- Holds a sheet steel chain guard off a cart's side panel; three carry each guard of about 3 kg. The guard's rim stands on the panel and takes the knocks.
- Datum: the panel's outer face.
- Guard face: inside surface 63.1 mm out, sheet 1.9 mm, fixed by an M6 x 12 screw from outside.
- Panel: 3 mm sheet with a 9 mm hole.
- Behind the panel, at two of the three places: an M8 blind nut in the frame, its thread running from 12 to 21 mm behind the datum. At the third: a loose M8 lock nut, 9.2 mm high, against the panel's back.
- The guard comes off for chain service; the standoff must then stay put.
- Indoors. 240 a year.

One piece has to suit both kinds of nut, so it carries its own M8 stud. At 22 mm long it runs through the whole thread of the blind nut, and passes well beyond the lock nut at the third place.

I turn it from 12.7 mm hexagon bar in free-cutting steel. The hexagon stays as the body, so a spanner fits anywhere along it and no flats need milling. Its end seats on the panel around the 9 mm hole.

The body is 63.1 mm long, the same as the guard's depth, so the guard's face is neither pulled in nor held off when its screw is tightened. The outer end has an M6 thread 14 mm deep; the screw uses about 10 of that.

A groove 2.5 mm wide and 6 mm in diameter ends the M8 thread at the shoulder, which lets the body seat fully. Tightened there, it stays when the smaller M6 screw is undone.

The part in CadQuery (millimetres):

```python
"""Guard standoff."""

import math
import cadquery as cq

GAUGE_14 = 1.9
GAUGE_11 = 3.04
HALF = 302
PANEL_OUT = HALF + GAUGE_11
GUARD_OUT = 370
GUARD_DEPTH = GUARD_OUT - GAUGE_14 - PANEL_OUT
STANDOFF_AF, STANDOFF_STUD, STANDOFF_RELIEF, STANDOFF_THREAD = 12.7, 22, (6, 2.5), 14


def turned(profile):
    """A solid about z from (diameter, z) points."""
    points = [(d / 2, z) for d, z in profile]
    return cq.Workplane("XZ").polyline(points).close().revolve(360, (0, 0), (0, 1))


def bore(top, diameter, depth, point=False):
    """What a drill takes out, down from a height on the z axis; with point, its 118 degree tip too."""
    tip = point * diameter / 2 / math.tan(math.radians(59))
    profile = [(0, top), (diameter, top), (diameter, top - depth)]
    return turned([*profile, (0, top - depth - tip)])


def standoff_stud():
    relief, width = STANDOFF_RELIEF
    return [(6.4, -STANDOFF_STUD), (8, 0.8 - STANDOFF_STUD), (8, -width), (relief, -width), (relief, 0)]


standoff = (
    cq.Workplane("XY")
    .polygon(6, STANDOFF_AF / math.cos(math.radians(30)))
    .extrude(GUARD_DEPTH)
    .union(turned([(0, -STANDOFF_STUD), *standoff_stud(), (0, 0)]))
    .cut(bore(GUARD_DEPTH, 6, STANDOFF_THREAD))
    .cut(bore(GUARD_DEPTH, 5, STANDOFF_THREAD + 3, point=True))
)

result = standoff
```
